When a fibre cable's jacket is crimped, something inside must bear the squeeze so that the glass does not. Distances run into the cable from the jacket's cut end.

- Jacket: 3.0 mm outside, 2.0 mm bore.
- Crimp: squeezes the jacket to 2.7 mm outside, from 0.3 to 3.4 mm.
- Fibres: a loose bundle about 1.1 mm across runs through the middle. It slides back and forth by about a millimetre at each mating and must not be scraped or pinched.
- The piece is pushed in by hand and must not slip wholly into the jacket.
- Afterwards a part with a 3.2 mm bore slides over the cable's end, with the aramid yarn lying round the outside of this piece.
- Two per cord, 400,000 a year.

This is a short brass tube with a head. Its 2.0 mm outside fills the jacket's bore, and its 4 mm length runs 0.6 mm past the crimped zone, so the jacket is backed wherever it is squeezed. A 0.2 mm wall leaves a 1.6 mm bore, which gives the fibre bundle 0.25 mm all round.

The head stops it at the jacket's end. It is 2.6 mm across and 0.3 mm thick: wider than the bore, narrower than the jacket, and with 0.3 mm all round for the yarn when the 3.2 mm bore passes over.

The fibres rub most at the mouth, so the bore's edge there is rounded to 0.2 mm. Brass forms cold without splitting, so the piece is drawn in steps from 0.3 mm strip, which gives the head its thickness; the wall is ironed to 0.2 mm and the closed end pierced out. Tumbling then removes any burr that could meet the glass.

The part in FreeCAD (millimetres):

```python
"""Jacket eyelet. The fibres slide freely through it; the yarn lies outside. Its head is narrower than the jacket, so that the part with the 3.2 mm bore slides over both."""

import FreeCAD as App
import Part
from FreeCAD import Vector

FILLET = 0.2
CABLE_BORE = 2
EYELET_WALL, EYELET_L, EYELET_HEAD_D, EYELET_HEAD_L = 0.2, 4, 2.6, 0.3

bottom = Vector(0, 0, -EYELET_HEAD_L)
tube = Part.makeCylinder(CABLE_BORE / 2, EYELET_L)
head = Part.makeCylinder(EYELET_HEAD_D / 2, EYELET_HEAD_L, bottom)
bore = Part.makeCylinder(CABLE_BORE / 2 - EYELET_WALL, EYELET_L + EYELET_HEAD_L, bottom)
eyelet = tube.fuse(head).cut(bore).removeSplitter()

bottom_circles = [
    e
    for e in eyelet.Edges
    if isinstance(e.Curve, Part.Circle) and e.Curve.Center.isEqual(bottom, 1e-5)
]
mouth = min(bottom_circles, key=lambda e: e.Curve.Radius)
eyelet = eyelet.makeFillet(FILLET, [mouth])

result = eyelet
Part.show(result)
```
